Outer half of a toy robot's hollow left thigh, glossy white. The thigh swings ±15° at hip and knee and may carry the whole 4.5 N toy. The datum is the hip axis on the thigh's split plane; mm.

- Hip: a crank's 4.6 spigot crosses the split by 1, and takes a 2.3 screw from outside.
- Knee: a 2 mm pin, 46 below. The shin's cheek is 10.2 outward, with a 20 mm round cap beyond it.
- Rear link: 9 wide, centred on the split, with eyes 16 back at 3.5 and 49.5 below.
- A loose 6 mm cross pin through the upper eye ends 4.5 outward and must be kept in.
- Inner half: a 4.6 post for a 2.3 screw, 1 back and 28.5 below.
- A trim plate outside has 2.5 pegs at (6 back, 8 below) and (3 ahead, 21 below).
- Two 0.8 leads and a 5.2 x 4.2 x 9.6 plug lie inside.

The forearm hangs about 22 outward. 100,000 a year.

Pins, screws and pegs all run sideways, so I split the thigh along its length and draw this half outward. Every hole then comes from a plain tool. It is injection-moulded ABS with 1.2 mm walls, which leaves room for leads and plug.

At the hip a boss takes the crank's spigot in a 4.75 mm seat, with a sunk well for the screw. The second screw has the same. Both heads face outward, so the hip's screw can be driven once the leg is in place.

The lower end narrows to a hollow tongue, 10 mm deep on this side, which leaves 0.2 mm to the shin's cheek. The knee bore is 2.1 to 2.2 mm across, for draft, and 4 mm long, in its own boss.

Two windows at the back, 4.7 mm deep, let the link swing. A rib stands across the cross pin's path, 0.3 mm beyond its end, and keeps it in without a clip. A notch under the tongue lets the leads out at the knee. Two 2.65 mm holes take the trim's pegs.

The part in CadQuery (millimetres):

```python
"""Thigh outer left. X runs back, Y up from the floor and Z outward from the split plane; the hip axis is at X = 0, Y = 148."""

import math
import cadquery as cq


def polar(at, radius, angle):
    return at[0] + radius * math.cos(math.radians(angle)), at[1] + radius * math.sin(math.radians(angle))


def box(x0, x1, y0, y1):
    return (x0, y0), (x1, y0), (x1, y1), (x0, y1)


WALL, RIB, CORNER_R = 1.2, 0.9, 0.6
DRAFT = 1.0
SKIN_DRAFT = 1.5
BOSS_DRAFT = 0.6
RIB_DRAFT = 0.5
FIT = 0.15
SNUG = 0.1
LEAD_IN = 0.3
TALL = 45
CLEAR_D, POST_D, WELL_D, WELL_BOSS_D, SPIGOT, WELL_FLOOR = 2.6, 4.6, 4.8, 6.8, 1.0, 1.4
PEG_D = 2.5
SWING = 15
HIP_Z = 148
KNEE_Z = 102
LINK_Y, LINK_DROP = 16, 3.5
LINK_W = 9
KNEE_PIN_D = 2
# height, front, back, depth and fullness of each section
THIGH = ((106.6, -15, 16, 16.5, 2.8), (109, -17.5, 19.5, 19, 2.8), (118, -20, 22, 20.6, 2.7), (130, -21.5, 22.8, 19, 2.6), (145, -21, 22, 15.5, 2.6),
         (153, -18, 18.5, 13, 2.6), (157.8, -12, 12, 9.5, 2.5), (159.6, -6, 6, 5.5, 2.3))
TONGUE, TONGUE_Z = ((-12.5, 111), (-13, 102), (-9, 94.5), (-2, 92.3), (3, 92.3), (9.3, 99), (9.3, 111)), 10
LINK_WINDOWS = box(10, 30, 134.5, 155), box(9.8, 30, 100, 116)
PIN_SWEEP = [polar((0, HIP_Z), math.hypot(LINK_Y, LINK_DROP), way * SWING - math.degrees(math.atan2(LINK_DROP, LINK_Y))) for way in (-1, 1)]
THIGH_SCREWS, PLATE_PEGS = ((1, 119.5),), ((6, 140), (-3, 127))
KNEE_CAP_D = 20
END_PLAY = 0.2


def outline(points, z=0, grow=0):
    """The closed wire through these points at height z, moved outward by grow."""
    flat = [cq.Vector(x, y, z) for x, y in points]
    turn = math.copysign(1, sum(a.x * b.y - b.x * a.y for a, b in zip(flat, flat[1:] + flat[:1])))
    moved = []
    for before, here, after in zip(flat[-1:] + flat, flat, flat[1:] + flat[:1]):
        a, b = (cq.Vector(d.y, -d.x, 0).normalized() * turn for d in (here - before, after - here))
        moved.append(here + (a + b) * (grow / (1 + a.dot(b))))
    return cq.Wire.makePolygon(moved, close=True)


def prism(points, z0=0, z1=TALL, grow=0, draft=DRAFT, level=None):
    """An outline drawn from z0 to z1. It has its size at level, and narrows upward by draft."""
    base = z0 if level is None else level
    wires = [outline(points, z, grow - (z - base) * math.tan(math.radians(draft))) for z in (z0, z1)]
    return cq.Workplane(obj=cq.Solid.makeLoft(wires, True))


def turned(profile, at=(0, 0)):
    """A profile of (radius, z), revolved about the upright through at."""
    return cq.Workplane("XZ", origin=(*at, 0)).polyline(profile).close().revolve(360, (0, 0, 0), (0, 1, 0))


def peg(at, d, z0, z1=TALL, draft=0):
    """A round pin or hole, d across at z0, that narrows upward by draft."""
    return turned(((0, z0), (d / 2, z0), (d / 2 - (z1 - z0) * math.tan(math.radians(draft)), z1), (0, z1)), at)


def rib(a, b, tip=0, thick=RIB):
    """A rib from a to b that hangs from the wall down to tip."""
    across = math.degrees(math.atan2(b[1] - a[1], b[0] - a[0])) + 90
    return prism([polar(p, way * thick / 2, across) for p, way in ((a, 1), (b, 1), (b, -1), (a, -1))], tip, draft=-RIB_DRAFT)


def last_below(marks, value):
    """The index of the last of these rising marks that is not above value."""
    return sum(mark <= value for mark in marks) - 1


def running(steps):
    """The distance covered before each step, and after the last."""
    sums = [0]
    for step in steps:
        sums.append(sums[-1] + step)
    return sums


def glide(rows, column):
    """One column of the rows as a smooth function of the height, which never overshoots them."""
    ys, vs = [r[0] for r in rows], [r[column] for r in rows]
    rates = [(v - u) / (b - a) for a, b, u, v in zip(ys, ys[1:], vs, vs[1:])]
    slopes = [rates[0], *(2 * p * q / (p + q) if p * q > 0 else 0 for p, q in zip(rates, rates[1:])), rates[-1]]

    def value(y):
        k = min(max(last_below(ys, y), 0), len(ys) - 2)
        h = ys[k + 1] - ys[k]
        t = min(max((y - ys[k]) / h, 0), 1)
        return (1 + 2 * t) * (1 - t) ** 2 * vs[k] + t * (1 - t) ** 2 * h * slopes[k] + t * t * (3 - 2 * t) * vs[k + 1] + t * t * (t - 1) * h * slopes[k + 1]
    return value


def section(y, x0, x1, base, top, n, tilt):
    """Half a superellipse over the line x0 to x1, with draft on its flanks, in a plane that leans by tilt."""
    half, high = (x1 - x0) / 2, top - base
    lean = math.tan(math.radians(SKIN_DRAFT)) * high

    def spot(across, rise):
        return cq.Vector(x0 + half + (half - lean * rise) * across, y - tilt * (base + high * rise), base + high * rise)

    turns = [k * math.pi / 120 for k in range(1, 120)]
    fine = [spot(1, 0), *(spot(math.copysign(abs(math.cos(t)) ** (2 / n), math.cos(t)), math.sin(t) ** (2 / n)) for t in turns), spot(-1, 0)]
    run = running((b - a).Length for a, b in zip(fine, fine[1:]))
    points = [fine[0]]
    for k in range(1, 12):
        s = run[-1] * k / 12
        i = last_below(run, s)
        points.append(fine[i] + (fine[i + 1] - fine[i]) * ((s - run[i]) / (run[i + 1] - run[i])))
    points.append(fine[-1])
    ways = [cq.Vector(-lean, -way * tilt * high, way * high).normalized() * (run[-1] / 12) for way in (1, -1)]
    arch = cq.Edge.makeSpline(points, tangents=ways, parameters=list(range(13)), scale=False)
    return cq.Wire.assembleEdges([arch, cq.Edge.makeLine(points[-1], points[0])])


def body(rows, grow=0):
    """One half of a sculpted body, lofted through its rows. With grow its skin lies so much further out; a room (grow < 0) reaches past the parting."""
    left, right, deep, full = (glide(rows, k) for k in (1, 2, 3, 4))
    y0, y1 = rows[0][0] - grow, rows[-1][0] + grow
    ring = [(grow * math.sin(a), grow * math.cos(a)) for a in (math.radians(k) for k in range(-80, 81, 5))]

    def offset(f, y):
        return min(f(y + along) + out for along, out in ring)

    fine = [(y, -offset(lambda v: -left(v), y), offset(right, y), offset(deep, y)) for y in (y0 + (y1 - y0) * k / 200 for k in range(201))]
    run = running(math.hypot(b[0] - a[0], max(abs(v - u) for u, v in zip(a[1:], b[1:]))) for a, b in zip(fine, fine[1:]))
    count, wires = 18, []
    for k in range(count + 1):
        s = run[-1] * k / count
        i = min(last_below(run, s), 199)
        part = (s - run[i]) / (run[i + 1] - run[i])
        y, x0, x1, top = [u + (v - u) * part for u, v in zip(fine[i], fine[i + 1])]
        wires.append(section(y, x0, x1, -1.2, top, full(y), math.tan(math.radians(DRAFT)) * (2 * k / count - 1)))
    parting = -0.4 if grow < 0 else 0
    under = cq.Workplane("XY").box(300, 400, 60).translate((0, 150, parting - 30))
    return cq.Workplane(obj=cq.Solid.makeLoft(wires)).cut(under)


def well_boss(at, tip=0, fit=FIT):
    """The boss under a screw's head; the other half's post enters its end."""
    seat = (POST_D + fit) / 2
    return turned(((0, tip + SPIGOT), (seat, tip + SPIGOT), (seat, tip + LEAD_IN), (seat + LEAD_IN, tip), (WELL_BOSS_D / 2, tip), (WELL_BOSS_D / 2 + (TALL - tip) * math.tan(math.radians(BOSS_DRAFT)), TALL), (0, TALL)), at)


def well(at, tip=0):
    """The sunk hole for that screw."""
    floor = tip + SPIGOT + WELL_FLOOR
    return turned(((0, tip), (CLEAR_D / 2, tip), (CLEAR_D / 2, floor), (WELL_D / 2, floor), (WELL_D / 2 + (TALL - floor) * math.tan(math.radians(BOSS_DRAFT)), TALL), (0, TALL)), at)


KNEE = 0, KNEE_Z
HIP = 0, HIP_Z


def skin(grow):
    past = -0.4 if grow < 0 else 0
    shape = body(THIGH, grow).cut(peg(KNEE, KNEE_CAP_D + 1 - 2 * grow, TONGUE_Z + grow, draft=-DRAFT))
    return shape.union(prism(TONGUE, past, TONGUE_Z + grow, grow, level=0))


# the room inside, with the rim of the tongue and its sharpest upright corner rounded by half a wall
roof = TONGUE_Z - WALL
rim = cq.selectors.BoxSelector((-15, 90, roof - 0.1), (15, THIGH[0][0], roof + 0.1))
upright = cq.selectors.BoxSelector((2, 93, 4), (3, 94, 5))
room = skin(-WALL).edges(rim + upright).fillet(CORNER_R)

# bosses and ribs that stand in the room
inside = [
    peg(KNEE, KNEE_PIN_D + 2.8, TONGUE_Z - 4, draft=-DRAFT),
    *(well_boss(at) for at in (*THIGH_SCREWS, HIP)),
    rib(polar(PIN_SWEEP[0], 3, -90), polar(PIN_SWEEP[1], 3, 90), LINK_W / 2 + END_PLAY + 0.1),  # the rib keeps the hip pin in
]
for feature in inside:
    room = room.cut(feature)

thigh = skin(0).cut(room)

# link windows, knee slot, knee pin, screw wells and plate pegs
tools = [
    *(prism(window, -0.5, LINK_W / 2 + END_PLAY) for window in LINK_WINDOWS),
    prism(box(-8.5, -2.5, 90, 97), -0.5, 2.5),
    peg(KNEE, KNEE_PIN_D + SNUG, TONGUE_Z - 5, draft=-BOSS_DRAFT),
    *(well(at) for at in (HIP, *THIGH_SCREWS)),
    *(peg(at, PEG_D + FIT, 12, 30) for at in PLATE_PEGS),
]
for tool in tools:
    thigh = thigh.cut(tool)

result = thigh
```
